- The part closes the round opening over a drone's power distribution board, and carries the flight controller.
- Opening: 133 mm across, centred on the datum; the part lies level in it.
- Support: six M3 threaded posts. Each stands 59.25 mm out along one of six bearings (0, 60 ... 300 degrees) and 12 mm anticlockwise of it. Bearings run anticlockwise, seen from above, and the drone's nose is at 270.
- The controller has a 46 x 72 mm foot on a foam pad, centred, with its long side fore and aft. It weighs 90 g.
- A ribbon cable comes up from the board close beside the controller's left flank, at bearing 0.
- Connectors at 44.4 V reach within 14 mm of the underside. A loose part or a bent cover must not short them.
- Landing shock is 3 g, so under 3 N.
- Quantity: 200 a year.

With under 3 N to carry, strength decides nothing here. The live connectors 14 mm below do: the cover should be an insulator. Phenolic laminate is one, is stiff enough at 2 mm, and at about 37 g weighs half as much as the same disc in aluminium. It is drilled and routed from sheet.

The disc is 132 mm across, which leaves 0.5 mm all round in the opening. Six 3.4 mm holes match the posts, with nearly 4 mm of material outside them.

One slot, 44 x 14 mm, runs fore and aft 36 mm from the centre, at bearing 0. Its inner edge is 6 mm clear of the controller's foot, so the ribbon rises straight beside it. Its round ends suit a router cutter. A twin at bearing 180 would serve nothing and lie open over a live connector, so there is none.

The ribbon's slot lies right over a live connector too, and a dropped M3 screw, 5.5 mm across its head, would fall through an open 14 mm. So the slot is covered from above with a 52 x 22 mm patch of self-adhesive rubber sheet, slit from one edge so that it closes round the ribbon. The patch sticks to 4 mm of plate all round the slot, and ends 2 mm short of the controller's foot.

The model, in FreeCAD:

```python
"""Access plate."""

import FreeCAD as App
import Part
from FreeCAD import Vector

ARMS = (300, 0, 60, 120, 180, 240)  # bearings of the drone's six arms, in degrees; a post stands beside each
CLEAR = {3: 3.4, 4: 4.5, 5: 5.5, 6: 6.6}
STANDOFF_AF = 5.5
PLATE_T = 2
ACCESS_D = 132
ACCESS_SLOT, ACCESS_SLOT_X = (44, 14), 36
STOP_POST_Y = 12  # anticlockwise of the arm's bearing
TUBE_START = 62


def holes(shape, d, places, z0=-100, z1=100):
    return shape.cut([Part.makeCylinder(d / 2, z1 - z0, Vector(x, y, z0)) for x, y in places])


def on_arms(places):
    """Points given beside an arm, repeated for all six."""
    points = [App.Rotation(Vector(0, 0, 1), a).multVec(Vector(x, y, 0)) for a in ARMS for x, y in places]
    return [(p.x, p.y) for p in points]


def slot(length, width, x, height):
    """A round-ended slot along y, centred at x."""
    r = width / 2
    y = length / 2 - r
    a, b = Vector(x - r, -y, 0), Vector(x - r, y, 0)
    c, d = Vector(x + r, y, 0), Vector(x + r, -y, 0)
    outline = Part.Wire([
        Part.LineSegment(a, b).toShape(),
        Part.Arc(b, Vector(x, y + r, 0), c).toShape(),
        Part.LineSegment(c, d).toShape(),
        Part.Arc(d, Vector(x, -y - r, 0), a).toShape(),
    ])
    return Part.Face(outline).extrude(Vector(0, 0, height))


STOP_AT = (TUBE_START - STANDOFF_AF / 2, STOP_POST_Y)
STOP_HOLES = on_arms([STOP_AT])

plate = Part.makeCylinder(ACCESS_D / 2, PLATE_T)
# for the ribbon; a slit rubber patch, not drawn, closes it
plate = plate.cut(slot(*ACCESS_SLOT, ACCESS_SLOT_X, PLATE_T))
plate = holes(plate, CLEAR[3], STOP_HOLES)

result = plate
Part.show(result)
```
